- It passes out of a pressure hull, and by half a turn frees a latch in the sea. Heights are from the hull cap's outer face, inward positive, in mm.
- Cap: 12 mm bore with plastic bushes at 0 to 9 and 34 to 42. Between them the bore is bare titanium, and the shaft must seal there against 42.4 MPa, and against 53 MPa when the hull is proof-tested at 1.25 times its depth.
- Two thrust ball bearings, 12 × 26 × 9, have their shaft washers facing each other at 52 and 58.
- A coupler with a 12 mm bore covers 81 to 93, with an M4 set screw at 89.
- Latch: its upper face rests at −30 and must rise to −17. Its tip stops 2 mm short of the shaft's axis.
- Torque: 3 N m, 6 at peak.
- Four a year.

The sea pushes the shaft inward with 113 mm² × 42.4 MPa = 4.8 kN, and the proof test with 6.0 kN. A 20 mm collar, 6 mm thick, fills the gap between the bearings and hands all that thrust to the inner one. The washers sit on ground lands of 12.012 mm.

The shaft is turned from grade 2 titanium on a tailstock, 121.5 mm long and 11.94 mm in diameter. Between the bushes it is waisted to 11.7, since titanium that rubs on titanium galls. Two grooves of 8.7 mm floor, 4.1 wide, each take an O-ring and a backup ring, so one seal may fail. At a groove the thrust gives 4.8 kN / 59 mm² = 81 MPa, or 101 MPa in the proof test, and peak torque 46 MPa of shear.

The outer 12 mm is milled away to 2 mm past the axis. What is left stands over the latch's tip when armed; half a turn later the tip passes, even if the shaft stops some 35° off. A 1 mm flat at the inner end takes the set screw.

The model, in build123d:

```python
"""Release shaft."""

import math
from build123d import *

THRUST_H = 9  # height
CAP_T = 30
SPIGOT_L = 16
LATCH_AT = (-45, -36)
LATCH_L = 63
LATCH_RISE = 6
LATCH_SWING = 12
LATCH_PLAY = 1
SHAFT_D = 12
SHAFT_PLAY = 0.06
SHAFT_TOP = 92.5
SHAFT_END = LATCH_AT[1] + LATCH_RISE + LATCH_PLAY
SHAFT_PAST = 2  # its end is cut away this far past its axis, so that it may stop 35 degrees off
SHAFT_STEP = LATCH_AT[1] + LATCH_L * math.sin(math.radians(LATCH_SWING)) + LATCH_RISE * math.cos(math.radians(LATCH_SWING))
SHAFT_GROOVE_D, SHAFT_GROOVE_W, SHAFT_GROOVE_Z = 8.7, 4.1, (15, 25)  # two glands for a 12 mm bore, each with an O-ring and its backup ring
SHAFT_WAIST_D, SHAFT_WAIST_Z, SHAFT_WAIST_L = 11.7, 9.5, 24.5  # between its bushes the shaft is clear of the cap
SHAFT_FLAT = 1
SHAFT_FLAT_L = 9
COLLAR_D, COLLAR_T = 20, 6
SHAFT_SEAT_D, SHAFT_SEAT_L = 12.012, 3  # m5 seats for the shaft washers of the thrust bearings
BLOCK_Z = CAP_T + SPIGOT_L
PILOT_DEPTH = 3
BEARING_Z = BLOCK_Z - PILOT_DEPTH
UP = (Align.CENTER, Align.CENTER, Align.MIN)


class Groove(BasePartObject):
    """A ring-shaped cut between two diameters, up from z."""

    def __init__(self, inner, outer, z, width):
        outline = [(inner / 2, z), (outer / 2, z), (outer / 2, z + width), (inner / 2, z + width)]
        super().__init__(Solid.revolve(Face(Wire.make_polygon([(r, 0, h) for r, h in outline])), 360, Axis.Z), mode=Mode.SUBTRACT)


def rims(part, d, *levels):
    """The round edges of that diameter at those heights."""
    return [e for e in part.edges().filter_by(GeomType.CIRCLE) if abs(e.radius - d / 2) < 1e-3 and any(abs(e.arc_center.Z - z) < 1e-3 for z in levels)]


d = SHAFT_D - SHAFT_PLAY
with BuildPart() as shaft:
    with Locations((0, 0, SHAFT_END)):
        Cylinder(d / 2, SHAFT_TOP - SHAFT_END, align=UP)
    with Locations((0, 0, BEARING_Z + THRUST_H)):
        Cylinder(COLLAR_D / 2, COLLAR_T, align=UP)  # between the thrust bearings
        with Locations((0, 0, COLLAR_T / 2)):
            Cylinder(SHAFT_SEAT_D / 2, COLLAR_T + 2 * SHAFT_SEAT_L)
    chamfer(rims(shaft, d, SHAFT_END, SHAFT_TOP), 0.5)
    Groove(SHAFT_WAIST_D, COLLAR_D, SHAFT_WAIST_Z, SHAFT_WAIST_L)
    for z in SHAFT_GROOVE_Z:
        Groove(SHAFT_GROOVE_D, COLLAR_D, z, SHAFT_GROOVE_W)
    with Locations((-SHAFT_PAST, 0, SHAFT_STEP)):
        Box(SHAFT_D, SHAFT_D, COLLAR_D, align=(Align.MIN, Align.CENTER, Align.MAX), mode=Mode.SUBTRACT)  # lets the latch pass
    with Locations((SHAFT_D / 2 - SHAFT_FLAT, 0, SHAFT_TOP - SHAFT_FLAT_L)):
        Box(SHAFT_D, SHAFT_D, COLLAR_D, align=(Align.MIN, Align.CENTER, Align.MIN), mode=Mode.SUBTRACT)  # flat for the set screw

result = shaft.part
```
